The top plate of a six-legged motion platform carries a camera of up to 1 kg and is shaken at 4 g and up to 30 Hz, which loads it with 49 N down or 39 N sideways. Six leg ends with 14 mm round feet meet its underside at radius 85 mm, in pairs 11.1° each side of three lines 120° apart. Each foot takes two M1.6 × 6 screws at 3.7 mm from its centre, with 2.4 mm of thread, and two 2 mm pins at 3 mm. The pins' line is turned 19.4° from the radius, away from the pair's middle; the screws' line is square to it. Payloads use VESA 75, which is M4 on a 75 mm square, and lie flat on the top, so nothing may stand proud. Smaller fixtures need M3 holes. Low mass and cost both count. 60 a year.

The legs meet the plate in three pairs, so metal between the pairs does little. Three 120 mm radius cutaways turn a 195 mm disc into three lobes and save about 0.16 kg, while the waist still leaves room for the VESA square.

Carbon laminate would be lighter but would need bonded inserts for 21 payload threads. 6061 is tapped straight through and milled from plate, which suits the cost and 60 a year.

At 6 mm the plate gives M4 more than eight pitches. The leg screws' heads sit in 1.8 mm counterbores, 0.2 mm below the face, and their tips enter the feet by 1.8 mm. That is short, so the pins take the sideways load.

Besides the VESA square there are four M4 holes on a 75 mm circle, and thirteen M3 holes at the centre and on circles of 40 and 90 mm.

CAD program (build123d, mm):

```python
"""Platform."""

import math
from build123d import *

CLEARANCE = {1.6: 1.8, 2: 2.4, 2.5: 2.9, 3: 3.4, 4: 4.5, 5: 5.5, 6: 6.6}
COUNTERBORE = {1.6: 3.3, 2: 4.2, 2.5: 5.5, 3: 6, 4: 7.5, 5: 9.5}
LEAD_IN = 0.3
SLIP = 0.02
HOUSINGS = (0, 120, 240)
DRIVE_ANGLE = 20  # the legs' lower joints stand this far each side of the angles above
ROD_R = 132
TOP_R = 85
LOWER_JOINT_Z = 156
STRUT_L = 100  # between a leg's two joints
LEAN = 45
PLATFORM_R, PLATFORM_T, WAIST, WAIST_R, PLATFORM_FILLET, PLATFORM_CHAMFER = 97.5, 6, 59, 120, 15, 0.6
PAYLOAD_SQUARE = 75
PAYLOAD_HOLES = {3: [(0, 1, 0), (20, 4, 60), (45, 8, 15)], 4: [(PAYLOAD_SQUARE / 2, 4, 60), (PAYLOAD_SQUARE / math.sqrt(2), 4, 15)]}  # radius, count, first angle
TOP_M = 1.6
TOP_SCREW_R = 3.7
TOP_PIN_R = 3
TOP_SCREW_ANGLE = 45
TOP_SEAT = 4.2
TOP_PIN_D = 2


def polar(radius, angle):
    return radius * math.cos(math.radians(angle)), radius * math.sin(math.radians(angle))


def on_top(points, z):
    return [Pos(x, y, z) for x, y in points]


SIDES = (1, -1)
RUN, RISE = STRUT_L * math.sin(math.radians(LEAN)), STRUT_L * math.cos(math.radians(LEAN))
TOP_ANGLE = DRIVE_ANGLE + math.degrees(math.acos((ROD_R**2 + TOP_R**2 - RUN**2) / (2 * ROD_R * TOP_R)))
LEGS = [(housing, side) for housing in HOUSINGS for side in SIDES]
PAYLOAD_POINTS = {m: [polar(r, first + k * 360 / n) for r, n, first in rows for k in range(n)] for m, rows in PAYLOAD_HOLES.items()}


def top_holes(side):
    """The screws and the pins of a leg's upper end, on its foot."""
    return [[polar(way * r, side * a) for way in SIDES] for r, a in ((TOP_SCREW_R, TOP_SCREW_ANGLE), (TOP_PIN_R, TOP_SCREW_ANGLE + 90))]


def joints_of(housing, side):
    """The upright frames of a leg's lower and upper joints; x points away from the leg."""
    low, high = polar(ROD_R, housing + side * DRIVE_ANGLE), polar(TOP_R, housing + side * TOP_ANGLE)
    heading = Rot(0, 0, math.degrees(math.atan2(low[1] - high[1], low[0] - high[0])))
    return Pos(*low, LOWER_JOINT_Z) * heading, Pos(*high, LOWER_JOINT_Z + RISE) * heading * Rot(0, 180, 0)


def on_platform(kind):
    """The feet's screws (0) or pins (1), seen from above."""
    return [tuple((joints_of(housing, side)[1] * Pos(*p)).position)[:2] for housing, side in LEGS for p in top_holes(side)[kind]]


class SteppedHole(BasePartObject):
    """A round hole by its rows of diameter and depth, at each current location."""

    def __init__(self, *rows):
        corners = [(0, 0, -rows[0][1]), *((d / 2, 0, -depth) for d, depth in rows)] + [(0, 0, -rows[-1][1])] * bool(rows[-1][0])
        super().__init__(part=Solid.revolve(Face(Wire.make_polygon(corners)), 360, Axis.Z), mode=Mode.SUBTRACT)


def counterbored_hole(m, seat, through, above=0):
    SteppedHole((COUNTERBORE[m], -above), (COUNTERBORE[m], seat), (CLEARANCE[m], seat), (CLEARANCE[m], through))


def through_pin_hole(d, through):
    SteppedHole((d + 2 * LEAD_IN, 0), (d, LEAD_IN), (d, through))


def platform_outline():
    with BuildSketch() as outline:
        Circle(PLATFORM_R)
        with PolarLocations(WAIST + WAIST_R, 3):
            Circle(WAIST_R, mode=Mode.SUBTRACT)
        fillet([v for v in outline.vertices() if math.hypot(v.X, v.Y) > PLATFORM_R - 1], PLATFORM_FILLET)
    return outline.sketch


with BuildPart() as platform:
    extrude(platform_outline(), PLATFORM_T)
    chamfer(platform.edges().filter_by(Plane.XY), PLATFORM_CHAMFER)
    for m, points in PAYLOAD_POINTS.items():  # tapped through
        with Locations(*on_top(points, PLATFORM_T)):
            Hole(m / 2)
    with Locations(*on_top(on_platform(0), PLATFORM_T)):
        counterbored_hole(TOP_M, PLATFORM_T - TOP_SEAT, PLATFORM_T)
    with Locations(*on_top(on_platform(1), PLATFORM_T)):
        through_pin_hole(TOP_PIN_D + SLIP, PLATFORM_T)

result = platform.part
```
